A spray gun's main air supply, 5 bar and dry, is throttled in its grip by a spindle on a hand knob. Design that spindle; 30,000 are needed a year.

All distances are from the inner end of the knob's bush. With the valve open, a stud 3.9 mm across stands out 4.4 mm, cross-drilled 1.5 mm at 2.3 mm for a spring pin. The spindle stops against the bush's end there; the bush has an M5 hole. Beyond lies an 8.5 mm bore, which air enters from the side near its far end. It finishes in a 118° floor with a 7 mm hole, its edge at 45.95 mm, and air leaves through that hole.

Three turns of the knob move the spindle 2.4 mm, from open to shut. The jets downstream total 2.5 mm², and open flow should hardly be held back. The spindle must shut off and must not jam.

I turn it from C360 brass rod: diameters are close to each other, so little metal is wasted. A 6.5 mm shank leaves 24 mm² in the 8.5 mm bore for the incoming air.

The working end has two parts. A 90° cone, 6.9 to 7.6 mm, shuts on the edge of the 7 mm hole and is far too steep to wedge. Ahead of it a slender pin, tapering to 6.2 mm over 2.75 mm, stays in the hole through the whole travel and meters in the gap round it. A bare cone would open far too fast in so large a hole.

One turn off the seat gives about 3.1 mm², two turns 5.2 and three 7.3, nearly three times the jets. Most of the effect on pressure therefore falls in the first turn. The 7.6 mm head still leaves 11 mm² round it. At the other end a socket 4 mm wide and 4.6 mm deep takes the stud and pin, and its rim is the open stop.

CAD program (CadQuery, mm):

```python
"""Throttle spindle."""

from math import radians, tan
import cadquery as cq

POINT = 118  # twist drill


def tip(d, point=POINT): return d / 2 / tan(radians(point / 2))


SPINDLE_THREAD = (5, 0.8)
THROTTLE_BORE = 8.5
THROTTLE_SEAT_D = 7
THROTTLE_DEPTH = 54
VALVE_TURNS = 3
BUSH_END = -8.5
VALVE_TRAVEL = VALVE_TURNS * SPINDLE_THREAD[1]
SOCKET_D, SOCKET_BORE, SOCKET_DEPTH = 6.5, 4, 4.6  # pinned on the knob's stud; its rim on the bush is the open stop
CROSS_PIN, CROSS_PIN_Z = (1.5, 6), -2.3  # ISO 8752
THROTTLE_SHUT = VALVE_TRAVEL - BUSH_END - THROTTLE_DEPTH - tip(THROTTLE_BORE - THROTTLE_SEAT_D)
THROTTLE_PIN, THROTTLE_HEAD = (6.2, 6.9), 7.6

start = THROTTLE_SHUT - VALVE_TRAVEL - 0.4
shoulder = THROTTLE_SHUT + 2
bevel = (THROTTLE_HEAD - SOCKET_D) / 2
edge = 0.2

# (diameter, z) up the outside, then down the socket
points = [
    (0, start),
    (THROTTLE_PIN[0], start),
    (THROTTLE_PIN[1], THROTTLE_SHUT - tip(THROTTLE_SEAT_D - THROTTLE_PIN[1], 90)),
    (THROTTLE_HEAD, THROTTLE_SHUT + tip(THROTTLE_HEAD - THROTTLE_SEAT_D, 90)),
    (THROTTLE_HEAD, shoulder - bevel),
    (SOCKET_D, shoulder),
    (SOCKET_D, -edge),
    (SOCKET_D - 2 * edge, 0),
    (SOCKET_BORE + 0.4, 0),
    (SOCKET_BORE, -tip(0.4, 60)),
    (SOCKET_BORE, -SOCKET_DEPTH),
    (0, -SOCKET_DEPTH - tip(SOCKET_BORE)),
]

spindle = (
    cq.Workplane("XZ")
    .polyline([(d / 2, z) for d, z in points])
    .close()
    .revolve(360, (0, 0, 0), (0, 1, 0))
)

cross_hole = (
    cq.Workplane("YZ", origin=(0, 0, CROSS_PIN_Z))
    .circle(CROSS_PIN[0] / 2)
    .extrude(SOCKET_D, both=True)
)

result = spindle.cut(cross_hole)
```
